This board carries a 12 V backup unit: converter in front, cell pack behind. Positions are x back from the front edge and y from the centre line, in mm.

- Pack: 74.5 wide, x = 44 to 179. A 0.25 sleeve is shrunk round pack and board.
- Tray: pockets 22 long, 80 across their floors, middles at x = 58, 109.5 and 158.5. Ledges between them are 76 apart from x = 40; ahead of that 95 is free.
- Inductors: 27 (along x) x 16.5, at (21.5, ±32.25). Formed leads, 1.8 thick, 10 apart along x.
- Post spigots: 3.5, at (4.5, -23.5) and (4.5, 34.5).
- M2 screws: (14.5, -17.4) and (14.5, 7.4).
- Terminal spigots: 4.2 across, 1.6 long, at (39.7, -18.6) and (40.2, 18.6).
- Pins: 0.6, pitch 2, rows along y: 2 x 12 about (32, 8.5), 1 x 7 about (40.5, -5.5).

It carries 19 A. We need 40,000 a year.

The outline follows from three widths. The inductors reach 40.5 mm from the centre line, so the front is 85 mm wide and leaves 2 mm of board outside them. Beside the pack the board narrows to 73 mm to pass between the ledges. Three tabs a side bring it out to 78 mm, which leaves room in the 80 mm pockets for the sleeve. They are 16, 15 and 13 mm long, so the sleeve can slope down at their ends inside 22 mm.

I use FR4, 1.6 mm thick, which matches the terminal spigots. Six layers of 2 oz copper share the 19 A. The board is etched, laminated, drilled and routed, and its corners have a 0.6 mm radius for the router.

Holes leave room for solder: 3.7 mm for the posts, 4.4 mm for the terminals and 0.75 mm for the pins. The inductor holes are 2.2 mm, because formed leads scatter. The M2 screws pass through 2.2 mm.

CAD program (FreeCAD, mm):

```python
"""Main board."""

import FreeCAD as App
import Part
from FreeCAD import Vector

BOARD_T = 1.6
BOARD_L, NOSE_Y, NOTCH_Y, HEAD_Y, WAIST_Y, EAR_Y, BOARD_R = 179, 41, 39.5, 42.5, 36.5, 39, 0.6
NOTCH_X, HEAD_X = (4, 6.5), 36.5
EARS = [(50, 66), (102, 117), (152, 165)]
POSTS = [(4.5, -23.5), (4.5, 34.5)]
POST_HOLE = 3.7
INDUCTORS = [(21.5, -32.25), (21.5, 32.25)]
LEAD_PITCH = 10
LEAD_HOLE = 2.2
SINK = (14.5, -5)
FINS = 10
FIN_T = 1
FIN_PITCH = 3.1
SINK_W = (FINS - 1) * FIN_PITCH + FIN_T
FOOT_W = FIN_PITCH + FIN_T
SINK_HOLE = 2.2
SINK_SCREW_Y = (SINK_W - FOOT_W) / 2
SINK_SCREWS = [(SINK[0], SINK[1] + side * SINK_SCREW_Y) for side in (-1, 1)]
WAY = 2
PIN_HOLE = 0.75
HOST_HEADER, HOST_WAYS, SENSE_HEADER, SENSE_WAYS = (32, 8.5), (2, 12), (40.5, -5.5), (1, 7)
CELL_PITCH = 18.55
CELL_X = 46.6
DIVIDER_T = 0.15
PAIR_Y = CELL_PITCH + DIVIDER_T / 2
LINK_T = 0.25
DIMPLE_H = 0.15
LINK_RISE = LINK_T + DIMPLE_H
LINK_X = CELL_X - LINK_RISE
CARD_T = 0.5
STRAP_REACH = 6
TERMINALS = [(LINK_X - CARD_T - STRAP_REACH, -PAIR_Y), (LINK_X - STRAP_REACH, PAIR_Y)]
TERMINAL_HOLE = 4.4


def ways(rows, count):
    return [((row - (rows - 1) / 2) * WAY, (k - (count - 1) / 2) * WAY) for k in range(count) for row in range(rows)]


def mirrored(half):
    return [*half, *((x, -y) for x, y in reversed(half))]


half = [(0, NOSE_Y), (NOTCH_X[0], NOSE_Y), (NOTCH_X[0], NOTCH_Y), (NOTCH_X[1], NOTCH_Y), (NOTCH_X[1], HEAD_Y), (HEAD_X, HEAD_Y), (HEAD_X, WAIST_Y)]
for start, end in EARS:
    half += [(start, WAIST_Y), (start, EAR_Y), (end, EAR_Y), (end, WAIST_Y)]
outline = [Vector(x, y, 0) for x, y in mirrored(half + [(BOARD_L, WAIST_Y)])]
board = Part.Face(Part.makePolygon(outline + outline[:1])).extrude(Vector(0, 0, BOARD_T))
corners = [e for e in board.Edges if abs(e.tangentAt(e.FirstParameter).z) > 0.99]
board = board.makeFillet(BOARD_R, corners)

leads = [(x + side * LEAD_PITCH / 2, y) for x, y in INDUCTORS for side in (-1, 1)]
pins = [
    (place[0] + x, place[1] + y)
    for place, grid in ((HOST_HEADER, HOST_WAYS), (SENSE_HEADER, SENSE_WAYS))
    for x, y in ways(*grid)
]
holes = []
for places, d in (
    (POSTS, POST_HOLE),
    (SINK_SCREWS, SINK_HOLE),
    (TERMINALS, TERMINAL_HOLE),
    (leads, LEAD_HOLE),
    (pins, PIN_HOLE),
):
    holes += [Part.makeCylinder(d / 2, BOARD_T + 2, Vector(x, y, -1)) for x, y in places]

result = board.cut(holes)
Part.show(result)
```
